This sun gear drives the last stage of a planetary gearhead. At worst it passes 1.6 N m, both ways, at up to 270 rpm in grease.

Measure from the rear face of the plate that drives it. The plate is 3.5 mm thick and has a toothed hole for 21 teeth of module 0.4, 7.6 mm over its inner and 8.46 mm over its outer diameter. A loose washer with a 9.5 mm bore lies from 3.6 to 3.9 mm. Three planets of 18 teeth, module 0.4, 20 degrees, run 7.8 mm from the axis, from 4 to 10 mm. The output plate follows at 10.1 mm, turns at another speed, and can be pushed back by 0.2 mm: don't let the two touch. The driving plate has no bearing: it can float forward until it lies against the washer, the washer against the planets and these against the output plate. Behind the driving plate another gear ends 0.3 mm away. We build 3,000 a year.

The centre distance of 7.8 mm with 18-tooth planets calls for 21 teeth. Each of the three contacts takes 1.6 / (3 x 0.0042) = about 127 N, or some 170 MPa at the tooth roots. The teeth also see steady rolling contact, so I use 16MnCr5, hobbed and case-hardened.

The same teeth run from end to end in one hobbing pass. Over the first 3.5 mm the blank is turned to 8.5 mm instead of 9.2. That end presses into the plate's toothed hole with 0.04 mm on the diameter, and the full teeth behind it form a shoulder that sets the depth. A 0.3 mm chamfer starts it.

The whole gear is 9.6 mm long. It covers 5.6 of the planets' 6 mm and stops 0.5 mm before the output plate, so 0.3 mm is left when that is pushed back and the driving plate stays in place. But the driving plate floats. When it has come fully forward, washer and planets fill 0.3 + 6 = 6.3 mm between the two plates, and the gear stands out by 9.6 - 3.5 = 6.1 mm: 0.2 mm is left even then. A gear of 9.8 mm would stand out by 6.3 mm as well, and touch the output plate. The 0.2 mm less of tooth costs little: the roots stay near 170 MPa. At 9.2 mm it passes freely through the washer.

The part in CadQuery (millimetres):

```python
"""Third sun."""

import math
import cadquery as cq

FLOAT = 0.1  # axial play between parts that rub
EDGE = 0.2  # broken edge
LEAD = 0.3  # lead-in chamfer
MODULE = 0.4
PRESSURE_ANGLE = 20
BACKLASH = 0.025  # taken off every tooth
SUN_SET_BACK = 0.4  # of the sun's face behind its planets'; the driving plate's float can use up 0.2 of it
SPLINE_D = 8.5
WASHER_T = 0.3
HOUSING_FLOOR_Z = 6.3


class Stage:
    def __init__(self, sun, shift, width, plate, z):
        self.sun = sun
        self.shift = shift  # of the sun; planets and ring have the opposite
        self.width = width
        self.plate = plate  # thickness of the carrier
        self.z = z  # rear face of the thrust washer

    @property
    def planet_z(self):
        return self.z + WASHER_T + FLOAT

    @property
    def plate_z(self):
        return self.planet_z + self.width + FLOAT

    @property
    def end_z(self):
        return self.plate_z + self.plate


STAGE_1 = Stage(15, 0.3, 3.5, 2.5, HOUSING_FLOOR_Z)
STAGE_2 = Stage(21, 0, 4.5, 3.5, STAGE_1.end_z + FLOAT)
STAGE_3 = Stage(21, 0, 6, 4, STAGE_2.end_z + FLOAT)


def polar(r, degrees):
    return r * math.cos(math.radians(degrees)), r * math.sin(math.radians(degrees))


def tip_d(teeth, shift=0):
    return MODULE * (teeth + 2 + 2 * shift)


def toothed(teeth, shift, root_r, tip_r, thinner):
    """An involute outline between two radii, with a tooth on +x."""
    alpha = math.radians(PRESSURE_ANGLE)
    base_r = MODULE * teeth / 2 * math.cos(alpha)
    thickness = MODULE * (math.pi / 2 + 2 * shift * math.tan(alpha)) - thinner

    def flank(r, middle, side):
        roll = math.acos(min(base_r / r, 1))
        half = thickness / (MODULE * teeth) + math.tan(alpha) - alpha - math.tan(roll) + roll
        return polar(r, middle + side * math.degrees(half))

    low, pitch = max(base_r, root_r), 360 / teeth
    mid_r = low + 0.4 * (tip_r - low)
    outline = cq.Workplane("XY").moveTo(*flank(root_r, 0, -1))
    for middle in (k * pitch for k in range(teeth)):
        if low > root_r:
            outline = outline.lineTo(*flank(low, middle, -1))
        outline = (
            outline.threePointArc(flank(mid_r, middle, -1), flank(tip_r, middle, -1))
            .threePointArc(polar(tip_r, middle), flank(tip_r, middle, 1))
            .threePointArc(flank(mid_r, middle, 1), flank(low, middle, 1))
        )
        if low > root_r:
            outline = outline.lineTo(*flank(root_r, middle, 1))
        outline = outline.threePointArc(polar(root_r, middle + pitch / 2), flank(root_r, middle + pitch, -1))
    return outline.close()


def spur(teeth, shift=0):
    tip_r = tip_d(teeth, shift) / 2
    return toothed(teeth, shift, tip_r - 2.25 * MODULE, tip_r, BACKLASH)


def sun_gear(stage, before):
    """The sun of this stage, whose shortened teeth stand in the carrier of the stage before."""
    length = stage.planet_z + stage.width - SUN_SET_BACK - before.plate_z
    blank = (
        cq.Workplane("XY")
        .circle(SPLINE_D / 2)
        .extrude(before.plate)
        .faces("<Z")
        .edges()
        .chamfer(LEAD)
    )
    head = (
        cq.Workplane("XY", origin=(0, 0, before.plate))
        .circle(tip_d(stage.sun) / 2)
        .extrude(length - before.plate)
        .faces(">Z")
        .edges()
        .chamfer(EDGE)
    )
    return blank.union(head).intersect(spur(stage.sun, stage.shift).extrude(length))


result = sun_gear(STAGE_3, STAGE_2)
```
